This is the turning plate of a hand-driven rotary table. Heights are from its underside, angles from one T-slot.

- It runs on an iron ring of 84 to 100 mm radius, with a 2.8 mm oil groove at 91 mm. Preload is 1.2 kN; work adds 1,000 N.
- Bolted below: a spindle sleeve (40 mm nose, 33 mm high; four M6 at 28 mm radius from 15°; oil hole at 28 mm, 147°, down to the spindle bearing) and a worm wheel (four M6 at 43.5 mm from 45°, 6 mm dowel at 90°, its hole drilled and reamed through the wheel into the table once the teeth run true to the spindle within 0.01 mm). Screws enter 10.5 mm.
- Face: at least 180 mm across, with 12 mm T-slots (ISO 299). An adapter with a 40 mm boss uses three, 120° apart.
- Two clamp lips, 24 mm wide, reach in to 97 mm radius at 9 to 14.5 mm height. Each pulls down 1.6 kN.
- The rim shows degrees and takes a 6 mm oiler.
- Room: 206 mm diameter, 61 mm high.
- 1,500 a year, among chips and coolant.

Grey iron GJL-300 is sand cast, then turned, milled, engraved and ground. It runs well on an oiled iron seat, where the pressure is only about 2,200 N / 7,600 mm² = 0.3 MPa.

At 200 mm diameter the table covers the seat and gives the clamp lips 3 mm of hold. The thickness is 37 mm: 20 mm for the T-slots and 17 mm below them. The M6 holes need that floor. Their drill points reach 16.4 mm, and the worm wheel's four lie partly under slots.

The clamp groove is 5 mm deep and 6 mm high, which leaves the lips 2 mm free inside and 0.5 mm above. The 9 mm rim below it sees 1,600 / (24 × 9) = 7 MPa in shear, and has room for degree marks up to 6.5 mm long.

From the oiler a gallery runs 73 mm inward between two slots. Two 3 mm holes drop from it, one over the seat's groove and one over the sleeve's oil hole.

CAD program (CadQuery, mm):

```python
"""Table, face up. Its underside lies at z = 68, and one T-slot runs along +x."""

from math import cos, radians, sin, tan
import cadquery as cq

PITCH = {3: 0.5, 4: 0.7, 5: 0.8, 6: 1, 8: 1.25, 10: 1.5}
DRILL_POINT = 140
HSS_POINT = 118
FITTED = 0.01
EDGE = 0.5
TICK_W, TICK_DEEP = 0.3, 0.2
SEAT_Z = 68
FACE_Z = 105
OIL_R = 91
OIL_D = 3
OILER_D = 6
OILER_L = 6
TABLE_D, GROOVE_D, GROOVE_Z = 200, 190, (77, 83)
SLOTS, SLOT_START = 6, 42
SLOT_W, SLOT_HEAD_W, SLOT_HEAD_H, SLOT_DEEP = 12, 20, 8, 20  # T-slot 12, ISO 299
TABLE_TICKS, TABLE_OILER_ANGLE, TABLE_OILER_Z = 360, 147, 95
GALLERY = 5.8, 73  # leads the oil on to the spindle bearing
SPINDLE_D = 40
SPINDLE_SCREW_R = 28
SPINDLE_TAP = (6, 12.5)
WHEEL_SCREW_R = 43.5
DOWEL = (6, 20)
DOWEL_DEEP = 11


def polar(r, angle):
    return r * cos(radians(angle)), r * sin(radians(angle))


def ring_of(r, count, start=0):
    return [polar(r, start + 360 * k / count) for k in range(count)]


def point_length(d, point=DRILL_POINT):
    return d / 2 / tan(radians(point / 2))


def tap_drill(d, depth):
    return round(d - PITCH[d], 1), depth + 3 * PITCH[d]


def drilled(d, depth, point=DRILL_POINT):
    """The space of a drilled hole, going in along +z."""
    return (
        cq.Workplane("XZ")
        .polyline([(0, 0), (d / 2, 0), (d / 2, depth), (0, depth + point_length(d, point))])
        .close()
        .revolve(360, (0, 0), (0, 1))
    )


def tapped(d, depth):
    return drilled(*tap_drill(d, depth)).union(cq.Workplane("XY").circle(d / 2).extrude(depth))


def holes(plane, points, tool):
    """The same hole at each point of a plane."""
    shape = tool.val()
    return cq.Workplane(plane).pushPoints(points).eachpoint(lambda loc: shape.moved(loc))


def scale_marks(count):
    """Angle and length of each tick of a full circle; fives and tens are longer."""
    return [(360 * k / count, 3.5 + 1.5 * (k % 5 == 0) + 1.5 * (k % 10 == 0)) for k in range(count)]


def engraving(d, z, marks):
    vee = [(d / 2 - TICK_DEEP, 0), (d / 2 + TICK_DEEP, -TICK_W), (d / 2 + TICK_DEEP, TICK_W)]
    ticks = [
        cq.Workplane("XY", origin=(0, 0, z)).polyline(vee).close().extrude(length)
        .val().rotate(cq.Vector(0, 0, 0), cq.Vector(0, 0, 1), angle)
        for angle, length in marks
    ]
    return cq.Workplane("XY").newObject(ticks)


def table_section():
    low, high = GROOVE_Z
    bore, rim, groove = SPINDLE_D / 2, TABLE_D / 2, GROOVE_D / 2
    return [
        (bore + 1, SEAT_Z), (rim, SEAT_Z), (rim, low), (groove, low), (groove, high), (rim, high),
        (rim, FACE_Z - 0.8), (rim - 0.8, FACE_Z),
        (bore + EDGE, FACE_Z), (bore, FACE_Z - EDGE), (bore, SEAT_Z + 1),
    ]


def sleeve_screws():
    return ring_of(SPINDLE_SCREW_R, 4, 15)


def wheel_screws():
    return ring_of(WHEEL_SCREW_R, 4, 45)


def oil_drops():
    """Over the seat's groove, and over the rollers of the spindle bearing."""
    return [polar(r, TABLE_OILER_ANGLE) for r in (OIL_R, SPINDLE_SCREW_R)]


UNDERSIDE = cq.Plane(origin=(0, 0, SEAT_Z), xDir=(1, 0, 0), normal=(0, 0, 1))
OILER_PLACE = cq.Plane(
    origin=(*polar(TABLE_D / 2, TABLE_OILER_ANGLE), TABLE_OILER_Z),
    xDir=(0, 0, 1),
    normal=(*polar(-1, TABLE_OILER_ANGLE), 0),
)

table = cq.Workplane("XZ").polyline(table_section()).close().revolve(360, (0, 0), (0, 1))

for width, height in ((SLOT_W, SLOT_DEEP), (SLOT_HEAD_W, SLOT_HEAD_H)):
    table = table.cut(
        cq.Workplane("XY", origin=(0, 0, FACE_Z - SLOT_DEEP))
        .polarArray(TABLE_D / 2, 0, 360, SLOTS)
        .slot2D(TABLE_D - 2 * SLOT_START + width, width)
        .extrude(height)
    )

table = (
    table
    .cut(holes(UNDERSIDE, sleeve_screws() + wheel_screws(), tapped(*SPINDLE_TAP)))
    .cut(holes(UNDERSIDE, [(0, WHEEL_SCREW_R)], drilled(DOWEL[0] - FITTED, DOWEL_DEEP)))
    .cut(holes(OILER_PLACE, [(0, 0)], drilled(OILER_D, OILER_L + 1)))
    .cut(holes(OILER_PLACE, [(0, 0)], drilled(*GALLERY, HSS_POINT)))
    .cut(holes(UNDERSIDE, oil_drops(), drilled(OIL_D, TABLE_OILER_Z - SEAT_Z)))
    .cut(engraving(TABLE_D, SEAT_Z, scale_marks(TABLE_TICKS)))
)

result = table
```
